- Carries the battery, computer and four circuit boards of a small rover, and goes in through its roof hatch.
- Datum: hull centreline, and distance back from the nose. The hatch is 154 mm wide, from 18 to 286 mm.
- Stands on four M4 posts at 44 mm each side, 123 back, and 50 mm each side, 188 back.
- Battery: 740 g, 133 x 68 mm, centred at 81 mm. Its strap has M3 screws 20 mm each side, at 36 and 126.
- Boards of 70 x 72 mm stand on top, centred 37 mm each side at 170 and 245; each has M3 holes at 62 x 64 mm.
- The 75 g computer hangs below, centred at 245, on M2.5 holes at 58 x 49 mm.
- The rover tips over at times, so loads can act upside down.
- Mass matters. Two a year.

Everything mounts on one plane, so the tray is a flat plate with no folds: 148 x 255 mm, which passes the hatch with 3 mm to spare on each side.

It is laser-cut from 3 mm 5052-H32. Twenty-four holes of 4.2 mm take clinched standoffs and nuts: sixteen for the boards, four for the computer and four for the strap. With the threads fixed in the plate, nobody has to hold a nut inside the hull. Four 4.5 mm holes pass M4 screws into the posts, which are hexagon spacers 8 mm across, threaded inside; the tray rests on their ends.

Five windows lie between the fixing points: one of 110 x 36 mm under the battery, two of 48 x 28 and two of 56 x 34 under the boards. They take out about 80 g and leave some 220 g. The battery still rests on metal at all its edges, because its window is smaller than the pack on every side. Window corners have a radius of 8 mm.

The model, in build123d:

```python
"""Tray."""

from build123d import *

CLEAR = {2.5: 2.9, 3: 3.4, 4: 4.5, 5: 5.5}  # ISO 273
CLINCH_HOLE = 4.2
TRAY_T = 3
TRAY_HALF = 74
TRAY_FROM = 28
TRAY_TO = 283
TRAY_POSTS = [(side * x, y) for side in (-1, 1) for x, y in ((44, 123), (50, 188))]
BATTERY = (133, 68, 40)
BATTERY_Y = 81
STRAP_T = 1.5
STRAP_FOOT = 14
STRAP_SCREW_X = 20
BOARD_HOLES = (62, 64)
BOARDS = {"left": (-37, 170), "right": (37, 170), "tail": (37, 245), "power": (-37, 245)}
COMPUTER_HOLES = (58, 49)
COMPUTER_Y = 245


def corners_of(width, height, about=(0, 0)):
    return [(about[0] + i * width / 2, about[1] + j * height / 2) for i, j in ((-1, -1), (1, -1), (1, 1), (-1, 1))]


STRAP_HALF = BATTERY[1] / 2 + 0.5
STRAP_SCREW = STRAP_HALF + STRAP_T + STRAP_FOOT - 5
STRAP_SCREWS = corners_of(2 * STRAP_SCREW_X, 2 * STRAP_SCREW, (0, BATTERY_Y))
BOARD_SCREWS = corners_of(*BOARD_HOLES)
STANDOFFS = [(cx + x, cy + y) for cx, cy in BOARDS.values() for x, y in BOARD_SCREWS]
COMPUTER_SCREWS = corners_of(*COMPUTER_HOLES, (0, COMPUTER_Y))


def tray_flat():
    with BuildSketch() as flat:
        with Locations((0, (TRAY_FROM + TRAY_TO) / 2)):
            RectangleRounded(2 * TRAY_HALF, TRAY_TO - TRAY_FROM, 5)
        with Locations(*STANDOFFS, *COMPUTER_SCREWS, *STRAP_SCREWS):
            Circle(CLINCH_HOLE / 2, mode=Mode.SUBTRACT)
        with Locations(*TRAY_POSTS):
            Circle(CLEAR[4] / 2, mode=Mode.SUBTRACT)
        with Locations((0, BATTERY_Y - 6)):
            RectangleRounded(110, 36, 8, mode=Mode.SUBTRACT)
        with Locations(*[(x, y - 12) for x, y in (BOARDS["left"], BOARDS["right"])]):
            RectangleRounded(48, 28, 8, mode=Mode.SUBTRACT)
        with Locations(BOARDS["tail"], BOARDS["power"]):
            RectangleRounded(56, 34, 8, mode=Mode.SUBTRACT)
    return flat.sketch


with BuildPart() as part:
    extrude(tray_flat(), TRAY_T)

result = part.part
```
